Trolleys of up to 200 kg rest on top of a lifting vehicle, spread over a flat support of at least 600 x 440 mm that we need 200 times a year. It stands on four 20 mm posts at 290 mm lengthways and 194 mm across from the centre, each with an M6 thread in its top, and clamps a 688 x 498 mm sheet frame that must not stick out beyond it. Users screw their own locators on with M3 screws at 168 and 12 mm from the centre, in all four quarters, nothing else may stand above the surface, and it gets scraped by trolleys in a dry hall.

Flat on top, scraped daily and held at four points: this calls for plain steel plate. S235, 6 mm thick, is laser-cut to 690 x 500 mm, just covering the frame below, and powder-coated black. Aluminium of the same thickness would sag three times as much.

Treated as a beam on posts 580 mm apart, with 1,962 N spread over its whole 690 mm, the plate sees 115 N m at its centre hole, on 480 x 6²/6 = 2,880 mm³. That is 40 MPa, with about 2 mm of sag; the free edges will see somewhat more.

The thickness also lets countersunk M6 screws sink below the surface, in 13.6 mm countersinks, and gives the four M3 holes 6 mm of thread. Both are made in a jig after cutting. The plate has a 20 mm hole in its centre and 3 mm corner radii.

The part in build123d (millimetres):

```python
"""Load plate."""

from build123d import *

PLATE_L = 690
PLATE_W = 500
PLATE_T = 6
PLATE_HOLE = 20
PLATE_SINK = 13.6  # ISO 10642 M6
POST_X = 290
POST_Y = 194
PLATE_TAPS = (168, 12)  # M3, for the customer's locators
CLEAR = {3: 3.4, 4: 4.5, 5: 5.5, 6: 6.6, 8: 9, 10: 11}  # ISO 273 medium


def corners(x, y, at=(0, 0)):
    return [(at[0] + i * x, at[1] + j * y) for i in (-1, 1) for j in (-1, 1)]


def holes(points, d, depth=None):
    with Locations(*points):
        Hole(d / 2, depth)


def block(size, at=(0, 0, 0), r=0, mode=Mode.ADD):
    """A box that stands on a point, with its upright edges rounded."""
    with BuildSketch(Plane.XY.offset(at[2])) as sketch:
        with Locations(at[:2]):
            RectangleRounded(size[0], size[1], r) if r else Rectangle(size[0], size[1])
    extrude(sketch.sketch, size[2], mode=mode)


with BuildPart() as part:
    block((PLATE_L, PLATE_W, PLATE_T), (0, 0, -PLATE_T), 3)
    holes([(0, 0)], PLATE_HOLE)
    with Locations(*corners(POST_X, POST_Y)):
        CounterSinkHole(CLEAR[6] / 2, PLATE_SINK / 2, counter_sink_angle=90)
    holes(corners(*PLATE_TAPS), 3)

result = part.part
```
